Gear wheel for the fourth of five reductions in a valve actuator. Heights are in mm from its underside, which runs on a bush flange 18 mm across.

It is driven by a pinion of module 1 with 11 teeth, profile shift +0.4 and 20° pressure angle, 26.5 mm away. The pinion's teeth reach from -0.6 to 8.3.

The wheel turns a coaxial shaft that has 11 teeth of module 1.5, shift +0.4, cut along it. From 0 to 8 their tips are turned down to 18 mm; above that they are 20.7 mm across. The torque reaches 30 N m in either direction.

Another wheel turns 0.6 mm below the underside, and a toothed sector passes 9 mm above it. The output shaft, 17.4 mm across, stands 30.75 mm away and mustn't be touched.

It runs slowly in grease for 8,000 open-and-shut cycles. Yearly need: 5,000.

The centre distance and module give 42 teeth. An unshifted wheel would be 44 mm across and pass the output shaft with only 0.05 mm to spare. A profile shift of -0.4 matches the pinion's +0.4 and brings the wheel down to 43.2 mm, which leaves 0.45 mm.

At 30 N m the teeth carry 30 / 0.021 = 1.4 kN. The wheel is hobbed from 16MnCr5 and case-hardened. It is 8 mm thick and fills the space between the bush flange and the shaft's full teeth, so it needs no other fixing along the shaft.

The bore is broached to fit the shaft's own teeth. It centres on their 18 mm tips with 0.04 mm of play, and the flanks have a little clearance so that they don't fight the centring. The bore's teeth stop at 15.75 mm, clear of the shaft's roots. Eleven flanks, each about 1.1 x 8 mm, share 3.5 kN, or 36 MPa.

The model, in CadQuery:

```python
"""Second gear. Its underside, the brief's zero for heights, is at z = 25.6 here."""

from math import acos, cos, degrees, pi, radians, sin, tan
import cadquery as cq

PLAY = 0.04
SECOND_MESH = (1, 11, 42)
LAST_MESH = (1.5, 11, 30)
SHIFT = 0.4
THINNING = 0.06
SECOND_Z = (25.6, 33.6, 46.8)


def polar(r, angle):
    return (r * cos(radians(angle)), r * sin(radians(angle)))


def gear(module, teeth, shift=0, addendum=1):
    """Involute outline, 20 degrees, with a tooth toward +x."""
    pitch, base = module * teeth / 2, module * teeth / 2 * cos(radians(20))
    root, tip = pitch + module * (shift - 1.25), pitch + module * (shift + addendum)
    involute = lambda r: tan(acos(base / r)) - acos(base / r)
    half = lambda r: degrees((pi / 2 + 2 * shift * tan(radians(20)) - THINNING) / teeth + involute(pitch) - involute(r))
    low = max(base, root + 0.28 * module)
    radii = [low + (tip - low) * f for f in (0, 0.12, 0.35, 0.65, 1)]
    outline = cq.Workplane("XY")
    for k in range(teeth):
        a, step = 360 * k / teeth, 360 / teeth
        rise, fall = [polar(r, a - half(r)) for r in radii], [polar(r, a + half(r)) for r in radii[::-1]]
        outline = (
            outline.spline(rise)
            .threePointArc(polar(tip, a), fall[0])
            .spline(fall)
            .threePointArc(polar(root, a + step / 2), polar(low, a + step - half(low)))
        )
    return outline.close()


def spline(mesh):
    """Minor and major diameter where a pinion's teeth are turned down to carry the wheel before it."""
    return mesh[0] * (mesh[1] - 0.5), mesh[0] * (mesh[1] + 1)


def spline_hole(mesh, height):
    """Centres on the major diameter; the wheel stands between the bush's flange and the pinion's full teeth."""
    minor, major = spline(mesh)
    return (
        gear(*mesh[:2], SHIFT + 0.08).extrude(height)
        .intersect(cq.Workplane("XY").circle((major + PLAY) / 2).extrude(height))
        .union(cq.Workplane("XY").circle(minor / 2).extrude(height))
    )


mesh = SECOND_MESH
next_mesh = LAST_MESH
z = SECOND_Z
width = z[1] - z[0]

result = (
    gear(mesh[0], mesh[2], -SHIFT).extrude(width)
    .cut(spline_hole(next_mesh, width))
    .translate((0, 0, z[0]))
)
```
